Rollers drag a pump's soft tube along, and something must hold it at each end of the head. Design the slider, 4,000 a year, that presses the tube up against a fixed foot. Heights are from the shelf its spring stands on.

The spring is 6.5 mm outside and 5.1 inside. It is 14 mm long with the middle tube size and pushes with 8 to 15 N. The middle tube is 12.7 mm across. Its axis crosses the slider's centre at height 26.4 and slopes down 24° towards the outside. Tubes range from 9.6 to 14.3 mm, which takes about 4 mm of travel up and 2 down.

The slider runs upright between walls 31 mm apart, in a bay 10.7 mm deep from an inner fence to the open side. The spring's axis is midway between the walls and 5.45 mm from the fence. Each wall has an upright groove 3.6 mm wide and 11.5 deep, starting 4.6 mm from the fence, with a stop at height 30.5. Users press it down with a finger. Wet ethanol wipes are usual.

Acetal slides well on the walls without grease and withstands ethanol. The part is injection moulded, parted at its deck, and cored from above and below to 1.6 mm walls.

It is 10.5 mm deep and 30.4 long, so it has 0.2 mm of play at the fence and 0.3 at each wall. Ears 3.3 mm wide run in the grooves and stop it from falling out when no tube is in.

The deck rests on the spring, whose end is centred by a short peg, 4 mm at its root. The body reaches 11.5 mm above and below the deck's underside. That leaves 5 mm of travel up to the groove's stop and 2.5 down to the shelf, enough for all tubes.

A 90° notch, tilted 24° to follow the tube, centres every size. Its bottom is rounded to 4 mm, and it is placed to nip the middle tube's flanks by 0.5 mm.

The model, in FreeCAD:

```python
"""Retainer. z = 0 is the underside of its deck, where the spring bears; x points out of the head."""

from math import cos, radians, sin, tan
import FreeCAD as App
import Part
from FreeCAD import Vector

HEAD_HALF = 54
ROOM = 31
WALL = 2.5
RIB = 2
PLAY = 0.2
FINE = 0.6
ROLLER_D = 20
PITCH_R = 26
TUBE_D = 12.7
PINCH, WRAP, RUN_IN, EXIT, TUBE_BEND = 3.75, 61, 4.5, 24, 14  # the tube's path: gap between roller and bed, half the bed's angle, straight run after the bed, slope at the exit, bend radius
BED_R = PITCH_R + ROLLER_D / 2 + PINCH
BLOCK_T = ROOM - 2 * PLAY
GUIDE_X = (49.5, HEAD_HALF - WALL - PLAY)
GUIDE_H = 2.5
FENCE_X = 43.3
DECK_Y = -11
RETAINER_Y = (-22.5, 0.5)
RETAINER_WALL = 1.6
EAR_W = 3.3
NIP = 0.5
RETAINER_W = HEAD_HALF - FENCE_X - PLAY
RETAINER_X = HEAD_HALF - RETAINER_W / 2
SPRING_PEG = (4, 3)


def polar(r, angle):
    return Vector(r * cos(radians(angle)), r * sin(radians(angle)), 0)


BED_END = polar(BED_R - TUBE_D / 2, 90 - WRAP) + polar(RUN_IN, -WRAP)
BEND_AT = BED_END + polar(TUBE_BEND, 90 - WRAP)
RUN_OUT = BEND_AT - polar(TUBE_BEND, 90 - EXIT)


def tube_y(x):
    return RUN_OUT.y - (x - RUN_OUT.x) * tan(radians(EXIT))


def rectangle(x, y, w, h, z):
    x0, x1, y0, y1 = x - w / 2, x + w / 2, y - h / 2, y + h / 2
    return Part.makePolygon([Vector(x0, y0, z), Vector(x1, y0, z), Vector(x1, y1, z), Vector(x0, y1, z), Vector(x0, y0, z)])


def rounded_rectangle(w, h, r, z):
    x, y = w / 2 - r, h / 2 - r
    arcs = [
        Part.makeCircle(r, Vector(cx, cy, z), Vector(0, 0, 1), start, start + 90)
        for cx, cy, start in ((x, y, 0), (-x, y, 90), (-x, -y, 180), (x, -y, 270))
    ]
    edges = []
    for arc, following in zip(arcs, arcs[1:] + arcs[:1]):
        edges += [arc, Part.makeLine(arc.Vertexes[-1].Point, following.Vertexes[0].Point)]
    return Part.Wire(edges)


def tapered_block(w, h, r, z, amount):
    """Rounded block that starts at z and narrows by FINE degrees a side."""
    inset = abs(amount) * tan(radians(FINE))
    start = rounded_rectangle(w, h, r, z)
    end = rounded_rectangle(w - 2 * inset, h - 2 * inset, r - inset, z + amount)
    return Part.makeLoft([start, end], True, True)


length, (low, high) = BLOCK_T - PLAY, (y - DECK_Y for y in RETAINER_Y)
apex = tube_y(RETAINER_X) - DECK_Y - (TUBE_D / 2 - NIP) / sin(radians(45)) / cos(radians(EXIT))

halves = []
for end, deck in ((high, RIB), (low, 0)):
    block = tapered_block(RETAINER_W, length, 1, 0, end)
    pocket = tapered_block(RETAINER_W - 2 * RETAINER_WALL, length - 2 * RETAINER_WALL, 0.8, end, deck - end)
    halves.append(block.cut(pocket))

# ears that run in the walls
ears = []
ear_x = GUIDE_X[1] - EAR_W / 2 - RETAINER_X
inset = high * tan(radians(FINE))
for side in (-1, 1):
    ear_y = side * (length + GUIDE_H - 0.5) / 2
    foot = rectangle(ear_x, ear_y, EAR_W, GUIDE_H + 0.5, 0)
    top = rectangle(ear_x, ear_y, EAR_W - 2 * inset, GUIDE_H + 0.5 - 2 * inset, high)
    ears.append(Part.makeLoft([foot, top], True, True))

peg = Part.makeCone(SPRING_PEG[0] / 2 - 0.2, SPRING_PEG[0] / 2, SPRING_PEG[1], Vector(0, 0, -SPRING_PEG[1]))
retainer = halves[0].multiFuse([halves[1], peg] + ears).removeSplitter()


def notch_point(y, rise):
    return Vector(rise * sin(radians(EXIT)), y, apex + rise * cos(radians(EXIT)))


NOTCH_R = 4
tangent = NOTCH_R * sin(radians(45))
left, right = notch_point(-tangent, tangent), notch_point(tangent, tangent)
bottom = notch_point(0, NOTCH_R / sin(radians(45)) - NOTCH_R)
top_left, top_right = notch_point(-high, high), notch_point(high, high)
notch = Part.Face(Part.Wire([
    Part.Arc(left, bottom, right).toShape(),
    Part.makeLine(right, top_right),
    Part.makeLine(top_right, top_left),
    Part.makeLine(top_left, left),
]))
along = Vector(cos(radians(EXIT)), 0, -sin(radians(EXIT)))
notch = notch.translated(along * (-2 * RETAINER_W)).extrude(along * (4 * RETAINER_W))

result = retainer.cut(notch).removeSplitter()
Part.show(result)
```
